Under a small quadcopter hangs a cage of electronics, and this piece is its removable floor. It ties together the lower ends of six round standoffs, 4 mm across and tapped M2, at (±11.5, -64), (±16, -47) and (±16, -2) mm from the aircraft's centre, nose toward -y.

Two landing feet bear on its underside at the second and third pairs. The rear foot also hooks round the floor's rear edge; its hook is open by 1.6 mm, and its inner face lies 3.5 mm behind the last pair. Landing loads enter there; the aircraft weighs 3.4 N. A USB socket and a button on the board above, between y = -25 and -3 and within 10 mm of the centreline, must be reached from below with the floor in place. Yearly need: 200, for use in dry weather.

I make it from 1.5 mm sheet of 7075-T6, which leaves 0.1 mm of play in the rear foot's hook. Everything is a flat contour, so routing does it in one setting, and black anodising finishes it.

The six holes are 2.2 mm, freer than a locating fit: the standoffs are already placed at their upper ends, and the plate must drop on easily at each service. The outline follows the standoffs. It is wide at the two pairs that carry feet, and draws in to about 26 mm between them. The rear edge lies 3.4 mm behind the last holes, 0.1 mm short of the hook.

Three windows lighten the plate. The rearmost, 20 x 22.5 mm, gives access to the socket and button. Beside it the side rails narrow to just under 4 mm, which suits a floor that ties standoffs together and carries only landing loads at its ends.

CAD program (build123d, mm):

```python
"""Belly plate."""

from build123d import *

PLATE_T = 1.5
NOSE_POST, FRONT_POST, REAR_POST = (11.5, -64), (16, -47), (16, -2)
M2_CLEAR = 2.2
SLEEVE_R = 3.4


def both(*points):
    """Each point and its twin on the other side."""
    return [(side * p[0], *p[1:]) for p in points for side in (1, -1)]


def rounded(corners):
    """A face through corners (x, y) or (x, y, radius)."""
    with BuildSketch() as face:
        points = [c[:2] for c in corners]
        area = sum(a[0] * b[1] - a[1] * b[0] for a, b in zip(points, points[1:] + points[:1]))
        Polygon(*(points if area > 0 else points[::-1]), align=None)
        for x, y, *radius in corners:
            if radius:
                fillet(face.vertices().sort_by_distance((x, y, 0))[0], radius[0])
    return face.sketch


def symmetric(half):
    return rounded(half + [(-c[0], *c[1:]) for c in reversed(half)])


def panel(box, radius, inset=0):
    """A rounded rectangle from (x from, x to, y from, y to)."""
    x0, x1, z0, z1 = box
    with BuildSketch() as face:
        with Locations(((x0 + x1) / 2, (z0 + z1) / 2)):
            RectangleRounded(x1 - x0 - 2 * inset, z1 - z0 - 2 * inset, max(radius - inset, 0.3))
    return face.sketch


edge = [(15, -67.5, 3.4), (15, -54, 3), (22, -51.5, 2.5), (20, -44, 3), (13, -39, 6), (14.5, -10, 6), (19.5, -5, 3),
        (19.5, REAR_POST[1] + SLEEVE_R, 3.4)]
with BuildPart() as plate:
    with BuildSketch():
        add(symmetric(edge))
        for window in [(-9.5, 9.5, -62.5, -49), (-9, 9, -44, -29), (-10, 10, -25, -2.5)]:  # the last opens USB socket and boot button
            add(panel(window, 3), mode=Mode.SUBTRACT)
        with Locations(*both(NOSE_POST, FRONT_POST, REAR_POST)):
            Circle(M2_CLEAR / 2, mode=Mode.SUBTRACT)
    extrude(amount=PLATE_T)

result = plate.part
```
